- Job: the floor in front of a robot vacuum's dock. The robot reverses over it and must stop square against charging contacts.
- Datum: middle of the dock's front edge, on the room's floor; y to the rear, z up.
- Dock base: front edge at y = 0, 24 mm high. Two pegs, 4.8 mm across, stand at x ±147, y 10 on a surface at z 3, and rise 4 mm.
- A wash tray lies on the ramp from y = -46 rearward, x ±138, with its underside at z 3.
- Robot: 3 kg, tyres 68 mm in diameter between x 100 and 119 on each side, 27 N on both together. Docked, the axle is at y = -73. It may arrive 10 mm off line.
- Contacts and a rubber nozzle push the docked robot forward with 4 N; it can drive out with 20 N.
- Outside x ±155 the robot's body is at least 16 mm above its wheels' floor.
- Wet floor, tool-free fitting by the owner, 60,000 a year.

The ramp has to steer, stop and hold the tyres, and one ABS moulding can do all three. It lies flat on the floor, so a 3 mm plate carries the robot without ribs. Its front edge thins to about 1.3 mm.

Rails 2.8 mm high run just inside the tyres, with 0.5 mm of play. They start at x 88.5 and flare out to 99.5, which catches a robot 10 mm off line. A chock behind each tyre squares the robot up. In front of each tyre is a hump of 1.2 mm. To climb it, a wheel of 34 mm radius needs 9.0/32.8 of its load: 27 N x 0.27 = 7 N. That beats the 4 N push, and the robot's 20 N still gets it out.

Low bars across the wheel tracks give grip. Two tabs drop over the base's pegs, with holes longer across than along, so they locate the ramp in y and forgive the pegs' spacing. The cheeks rise to meet the base and are hollow below, to keep their walls near 2.5 mm.

CAD program (FreeCAD, mm):

```python
"""Ramp."""

import math
import FreeCAD as App
import Part
from FreeCAD import Vector

DRAFT = 0.6
SIDES = (1, -1)                                  # the robot's left (+x) and right
WHEEL_D = 68
WHEEL_W = 19
WHEEL_X = 100
RAMP_TOP = 3
PLINTH = 24
RAMP_X, RAMP_L, RAIL_H, HUMP_H, ROBOT_Y = 171, 228, 2.8, 1.2, -73
RAMP_PEG = (147, 10)


def outline(*corners, r=0):
    """A polygon; a corner's third number is its own radius."""
    points = [Vector(c[0], c[1], 0) for c in corners]
    bends = []
    for i, c in enumerate(corners):
        p, radius = points[i], c[2] if len(c) > 2 else r
        u = (points[i - 1] - p).normalize()
        v = (points[(i + 1) % len(points)] - p).normalize()
        if radius:
            half = u.getAngle(v) / 2
            reach = radius / math.tan(half)
            middle = p + (u + v).normalize() * (radius / math.sin(half) - radius)
            bends.append((p + u * reach, middle, p + v * reach))
        else:
            bends.append((p, None, p))
    edges = []
    for i, (start, middle, end) in enumerate(bends):
        edges.append(Part.LineSegment(bends[i - 1][2], start).toShape())
        if middle is not None:
            edges.append(Part.Arc(start, middle, end).toShape())
    return Part.Wire(edges)


def rect(x0, x1, y0, y1, r=0):
    return outline((x0, y0), (x1, y0), (x1, y1), (x0, y1), r=r)


def patch(at, w, h, r=0):
    return rect(at[0] - w / 2, at[0] + w / 2, at[1] - h / 2, at[1] + h / 2, r)


def block(wire, start, end, axis="z"):
    """A straight extrusion; outlines are (x, y) along z and (y, z) along x."""
    solid = Part.Face(wire).extrude(Vector(0, 0, end - start))
    solid.translate(Vector(0, 0, start))
    if axis == "x":
        solid.rotate(Vector(0, 0, 0), Vector(1, 1, 1), 120)
    return solid


def drafted(x0, x1, y0, y1, start, end, draft=DRAFT, r=0):
    """A block true to size at start and narrower by the draft toward end; r rounds its two corners at y0."""
    x0, x1 = sorted((x0, x1))
    sections = []
    for z in (start, end):
        d = (z - start) * math.tan(math.radians(draft))
        radius = r - d if r else 0
        wire = outline((x0 + d, y0 + d, radius), (x1 - d, y0 + d, radius), (x1 - d, y1 - d), (x0 + d, y1 - d))
        wire.translate(Vector(0, 0, z))
        sections.append(wire)
    return Part.makeLoft(sections, True, True)


def cheek(down):
    return block(outline((-RAMP_L - 5, -9), (5, -9), (5, PLINTH - 0.5 - down), (-31, 20 - down, 10),
                         (-46, 11.5 - down, 10), (-RAMP_L - 5, 2 - down)), -180, 180, "x")


p = drafted(-RAMP_X, RAMP_X, -RAMP_L, -0.3, 0, PLINTH, r=28)
# a level floor between two rising cheeks
slab = Part.makeBox(360, RAMP_L + 10, RAMP_TOP + 9, Vector(-180, -RAMP_L - 5, -9))
p = p.common(cheek(0).fuse(slab).removeSplitter())
p = p.cut(drafted(-RAMP_X + 11, RAMP_X - 11, -RAMP_L - 20, 20, RAMP_TOP, PLINTH + 1, -5))
for s in SIDES:
    room = drafted(s * (RAMP_X - 8), s * (RAMP_X - 2.3), -170, -2.6, 0, PLINTH)
    p = p.cut(room.common(cheek(2.5)))
p = p.cut(block(outline((-RAMP_L - 1, 1), (-RAMP_L + 7, RAMP_TOP + 0.1), (-RAMP_L + 7, 6), (-RAMP_L - 1, 6)), -180, 180, "x"))
p = p.removeSplitter()

# treads of the wheel tracks
raised = [block(patch((s * 122, y), 44, 2, 0.9), RAMP_TOP, RAMP_TOP + 0.7) for s in SIDES for y in range(-213, -90, 12)]
# rails steer the tyres in, and two chocks square the robot up to nozzles and contacts
rail, chock = WHEEL_X - 0.5, ROBOT_Y + math.sqrt((WHEEL_D / 2) ** 2 - (WHEEL_D / 2 - RAIL_H) ** 2)
for s in SIDES:
    corners = ((rail - 11, -150), (rail, -110), (rail, chock), (WHEEL_X + WHEEL_W, chock), (WHEEL_X + WHEEL_W, chock + 2.2),
               (rail - 2.2, chock + 2.2), (rail - 2.2, -110), (rail - 13.2, -150))
    raised.append(block(outline(*((s * x, y) for x, y in corners)), RAMP_TOP, RAMP_TOP + RAIL_H))
# a hump in front of each tyre holds the robot home with 7 N, against the 4 N of contacts and dust nozzle
hump = ROBOT_Y - math.sqrt((WHEEL_D / 2) ** 2 - (WHEEL_D / 2 - HUMP_H) ** 2)
for s in SIDES:
    raised.append(block(outline((hump - 5, RAMP_TOP), (hump - 1.5, RAMP_TOP + HUMP_H), (hump, RAMP_TOP + HUMP_H), (hump + 0.5, RAMP_TOP)),
                        s * (WHEEL_X + 1), s * (WHEEL_X + WHEEL_W), "x"))
# tabs over the base's pegs
pegs = [(s * RAMP_PEG[0], RAMP_PEG[1]) for s in SIDES]
for x, y in pegs:
    tab = block(rect(x - 6, x + 6, -6, y + 6, 3), RAMP_TOP, RAMP_TOP + 2.5)
    raised.append(tab.cut(block(patch((x, y), 6.4, 5, 2.4), RAMP_TOP, RAMP_TOP + 2.5)))

result = p.multiFuse(raised).removeSplitter()
Part.show(result)
```
